- Carries an optical encoder's bearings, sensor and circuit board as one unit, set up on the bench.
- Datum: its front face, z rearward. A flat spring is screwed on there with three M2.5 screws, on a 48 circle at 30, 150 and 270 degrees, reaching 4.7 in.
- Two ball bearings 12 x 21 x 5 share a hub journal that ends at z = 14. They are bonded in under preload, so their outer rings must stand apart.
- Glass disc on the hub: 40 across, z = 16.5 to 17.5.
- Optical sensor: 11 wide, radius 15 to 27 at 180 degrees, z = 10 to 22.
- Ring-shaped board, 56 across, at z = 22, with three M2.5 screws at the same angles, reaching 4.9 in.
- Loads: own weight and about 1 N. 20,000 a year.

The disc runs 0.3 mm or so from the sensor, so the bearings' line matters most. Both outer rings sit in one straight bore of 21.03, cut in one pass down to a lip 1.5 thick. The 0.03 is room for the bond. With 2.5 mm between the rings the central boss ends at z = 14, level with the journal and clear of the disc.

A die casting in A380 gives boss, rim and three posts at once; the loads ask for nothing more. The rim is 56 outside at its foot, like the board, and about 2.1 thick at its top. A gap in it 11.2 wide, milled at z = 10, seats the sensor.

The posts are threaded from both ends, 5.5 and 6 deep, so spring and board use the same three places. They taper upward and pass the disc with about 0.9 to spare.

The model, in build123d:

```python
"""Encoder body."""

import math
from functools import cache
from build123d import *

STOCK = 0.5  # on cast faces that are machined
DRAFT_INSIDE = 3
CAST_R = 0.8
PITCH = {2.5: 0.45, 3: 0.5, 4: 0.7, 6: 1}
DRILL_POINT = 140
THIRDS = (30, 150, 270)
ENCODER_D, ENCODER_H, ENCODER_WALL, ENCODER_PCD, ENCODER_POST_R, ENCODER_THREAD = 56, 22, 2.5, 48, 3, 5.5
ENCODER_BEARING, ENCODER_LIP_T, ENCODER_LIP_D, ENCODER_BOSS_D = (12, 21, 5), 1.5, 19, 26  # 6801
PRELOAD_GAP, BOND_PLAY = 2.5, 0.03  # the two bearings are bonded under preload, in a jig that centres the disc in the fork
FORK_W = 11
FORK_SILL = 10
ENCODER_BOSS_H = ENCODER_LIP_T + 2 * ENCODER_BEARING[2] + PRELOAD_GAP
LOW = (Align.CENTER, Align.CENTER, Align.MIN)


def polar(radius, angle):
    return radius * math.cos(math.radians(angle)), radius * math.sin(math.radians(angle))


def circle_of(diameter, angles):
    return [polar(diameter / 2, angle) for angle in angles]


def lean(depth, angle):
    return depth * math.tan(math.radians(angle))


def section(*points):
    """A half section through (radius, z) points; a third number rounds that corner."""
    with BuildSketch(Plane.XZ) as half:
        Polygon(*[point[:2] for point in points], align=None)
        for r, z, radius in (point for point in points if len(point) == 3):
            fillet(half.vertices().sort_by_distance((r, z, 0))[0], radius)
    return half.sketch


def drill_depth(size, thread):
    return thread + 3 * PITCH[size]


@cache
def tapped_hole(size, thread):
    """A blind tapped hole from z = 0 downward, with its tap drill and the drill's point."""
    core, deep = (size - PITCH[size]) / 2, drill_depth(size, thread)
    with BuildPart() as hole:
        revolve(section((0, 0), (size / 2, 0), (size / 2, -thread), (core, -thread), (core, -deep), (0, -deep - lean(core, 90 - DRILL_POINT / 2))), Axis.Z)
    return hole.part


def inside_of(contour):
    """What the lathe takes out of a bore."""
    return section((0, contour[0][1]), *contour, (0, contour[-1][1]))


ENCODER_POSTS = circle_of(ENCODER_PCD, THIRDS)
ENCODER_SEAT_R = (ENCODER_BEARING[1] + BOND_PLAY) / 2
ENCODER_SEAT_CONTOUR = [
    (ENCODER_SEAT_R + 0.3, ENCODER_BOSS_H), (ENCODER_SEAT_R, ENCODER_BOSS_H - 0.3), (ENCODER_SEAT_R, ENCODER_LIP_T),
    (ENCODER_LIP_D / 2, ENCODER_LIP_T), (ENCODER_LIP_D / 2, 0)]


@cache
def encoder_body_casting():
    """Die cast, parted at its front face."""
    r, top, seat = ENCODER_D / 2, ENCODER_H + STOCK, ENCODER_BEARING[1] / 2 - STOCK / 2
    with BuildPart() as casting:
        revolve(section(
            (ENCODER_LIP_D / 2 - STOCK - 0.3, -STOCK), (r, -STOCK), (r - lean(top, 1.1), top), (r - ENCODER_WALL, top),
            (r - ENCODER_WALL - lean(top, 2.3), ENCODER_WALL, CAST_R), (ENCODER_BOSS_D / 2 + 0.5, ENCODER_WALL, CAST_R), (ENCODER_BOSS_D / 2, ENCODER_BOSS_H),
            (seat, ENCODER_BOSS_H), (seat - lean(ENCODER_BOSS_H, 2.6), ENCODER_LIP_T + STOCK), (ENCODER_LIP_D / 2 - STOCK, ENCODER_LIP_T + STOCK)), Axis.Z)
        with BuildSketch(Plane.XY.offset(1)), Locations(ENCODER_POSTS):
            Circle(ENCODER_POST_R + 0.7)
        extrude(amount=top - 1, taper=2.2)
        # A gap in the rim for the optical fork
        with BuildSketch(Plane.XY.offset(FORK_SILL + STOCK)), Locations((-r, 0)):
            Rectangle(12, FORK_W + 0.2)
        extrude(amount=ENCODER_H, taper=-DRAFT_INSIDE, mode=Mode.SUBTRACT)
    return casting.part


@cache
def make_encoder_body():
    with BuildPart() as body:
        add(encoder_body_casting())
        split(bisect_by=Plane.XY)
        split(bisect_by=Plane.XY.offset(ENCODER_H), keep=Keep.BOTTOM)
        revolve(inside_of(ENCODER_SEAT_CONTOUR), Axis.Z, mode=Mode.SUBTRACT)
        with Locations((-ENCODER_D / 2, 0, FORK_SILL)):
            Box(12, FORK_W + 0.2, STOCK, align=LOW, mode=Mode.SUBTRACT)
        with Locations(ENCODER_POSTS):
            add(tapped_hole(2.5, ENCODER_THREAD), rotation=(180, 0, 0), mode=Mode.SUBTRACT)
            with Locations((0, 0, ENCODER_H)):
                add(tapped_hole(2.5, ENCODER_THREAD + 0.5), mode=Mode.SUBTRACT)
    return body.part


result = make_encoder_body()
```
